This shaft joins the spinning bell of a small drone motor to its two ball bearings. Everything is measured upward from the lower face of the lower bearing.

The bearings have 3 mm bores (2.992 to 3.000) and sit at 0 to 3 and 10 to 13 mm, already pressed into a housing that gives no access behind the upper one. The bell's 3.00 mm bore runs from 13 to 19.2 mm and must be rigid on the shaft. Above it the propeller hub has a 3.1 mm hole up to 20.8 mm, to be centred by the shaft. Below the lower bearing lie a 0.3 mm shim and a standard 0.6 mm retaining clip for a 2.3 mm groove.

The rotor weighs 22 g, turns at up to 11,000 rpm and pulls upward with 3.4 N. Quick rolls of the craft load each bearing sideways with 3.5 N. We build 80,000 a year.

The fit in the bearings decides this part. With nothing behind the upper bearing, any press fit there would send its force through the balls. So I grind the journal to 2.98 mm h6, which slides through both inner rings with 0.012 to 0.026 mm of play. Retaining compound fills that gap and keeps the rings from creeping.

From 13.2 mm upward the shaft grows to 3.024 mm and is pressed into the bell before the bearings are involved. It ends at 20.7 mm, inside the hub's hole, and centres the propeller.

At the bottom a groove 2.3 mm in diameter lies 0.3 to 0.95 mm below the bearing. Clip and shim fill 0.9 of the 0.95 mm down to its lower wall, so the bond takes the 3.4 N of thrust first, at only 0.06 MPa over both rings. Should it ever let go, the rotor rises 0.05 mm and clip and shim carry the thrust. Another 0.95 mm of shaft remains under the groove as its shoulder.

I turn it from drawn stainless 420, then harden it and grind both diameters.

The part in CadQuery (millimetres):

```python
"""Motor shaft. Heights are the craft's: the lower face of the lower bearing lies at z = 49."""

import cadquery as cq

BASE_Z = (49, 51.6)
BEARING = (3, 7, 3)
BEARING_Z = (BASE_Z[0], 59)
SHAFT_Z = (47.1, 69.7)
CLIP_Z = 48.05


def turned(points):
    """A body of revolution about z from (radius, z) corners."""
    return cq.Workplane("XZ").polyline(points).close().revolve(360, (0, 0), (0, 1))


SHAFT_SEAT_Z, SHAFT_PRESS = BEARING_Z[1] + BEARING[2] + 0.2, 0.024      # above it the shaft is pressed in the bell
JOURNAL_D = BEARING[0] - 0.02                               # ground h6: it slides through both inner rings, with a gap for the bond
CLIP_GROOVE = (2.3, 0.65)                                   # DIN 6799

(low, high), r, seat, root, lip = SHAFT_Z, JOURNAL_D / 2, (BEARING[0] + SHAFT_PRESS) / 2, CLIP_GROOVE[0] / 2, CLIP_Z + CLIP_GROOVE[1]
shaft = turned([(0, low), (r - 0.2, low), (r, low + 0.2), (r, CLIP_Z), (root, CLIP_Z), (root, lip), (r, lip), (r, SHAFT_SEAT_Z), (seat, SHAFT_SEAT_Z),
                (seat, high - 0.3), (r - 0.2, high), (0, high)])

result = shaft
```
